- Supports the wells of a microplate so that they do not crack in a centrifuge.
- Datum: top of the steel tray on which the plate's skirt stands.
- Plate: 111 x 75 mm inside its skirt; wells end about 2.5 mm above the datum.
- Tray: 1.2 mm thick, with two windows 56 x 32 mm, corner radius 4, 66 mm apart along the length; a flat metal floor lies directly beneath.
- Load: 500 g of plates, their centre 103 mm from the axis at 6,300 rpm, about 22 kN, spread over the wells.
- Must stay in place while plates are changed, and lift out for washing.
- Ethanol and steam at 121 °C.
- 1,200 a year.

The wells need an even, yielding bed that survives steam: EPDM, compression-moulded. At 106 x 74 mm it fits inside the skirt, and at 2.5 mm it fills the space under the wells. The mean pressure is 22,000 / (106 x 74) = 2.8 MPa.

The pad's corners have a radius of only 4, for the sake of the corner wells of a 384-well plate. These have their centres 51.75 and 33.75 mm from the plate's middle, which is 1.1 mm inside the pad's edge. With a radius of 12 those centres would lie 1.9 mm outside it, and the wells would hang almost free and might crack.

Two bosses, 0.6 mm smaller than the windows each way, keep the pad from sliding without any fastening. They are 1.2 mm deep, so they reach the floor below and the wells over the windows are supported as well. The top and the undersides of the bosses carry a grid of shallow dots, 3 mm across and 0.3 mm deep.

CAD program (CadQuery, mm):

```python
"""Pad. Two bosses under z = 0 go into the tray's windows."""

import cadquery as cq

SHEET = 1.2
WINDOW_W, WINDOW_L, WINDOW_R, WINDOW_PITCH = 56, 32, 4, 66
PAD_L, PAD_W, PAD_R, PAD_T, PAD_PLAY = 106, 74, 4, 2.5, 0.6  # a larger PAD_R would bare the corner wells of a 384-well plate
DOT_D, DOT_DEPTH, DOT_PITCH = 3, 0.3, 6

boss = (
    cq.Workplane("XY")
    .rect(WINDOW_W - PAD_PLAY, WINDOW_L - PAD_PLAY)
    .extrude(-SHEET)
    .edges("|Z")
    .fillet(WINDOW_R)
    .faces("<Z")
    .workplane(origin=(0, 0, -SHEET))
    .rarray(DOT_PITCH, DOT_PITCH, 8, 4)
    .circle(DOT_D / 2)
    .cutBlind(-DOT_DEPTH)
)

pad = (
    cq.Workplane("XY")
    .rect(PAD_W, PAD_L)
    .extrude(PAD_T)
    .edges("|Z")
    .fillet(PAD_R)
    .faces(">Z")
    .workplane(origin=(0, 0, PAD_T))
    .rarray(DOT_PITCH, DOT_PITCH, 11, 16)
    .circle(DOT_D / 2)
    .cutBlind(-DOT_DEPTH)
    .union(boss.translate((0, -WINDOW_PITCH / 2, 0)))
    .union(boss.translate((0, WINDOW_PITCH / 2, 0)))
)

result = pad
```
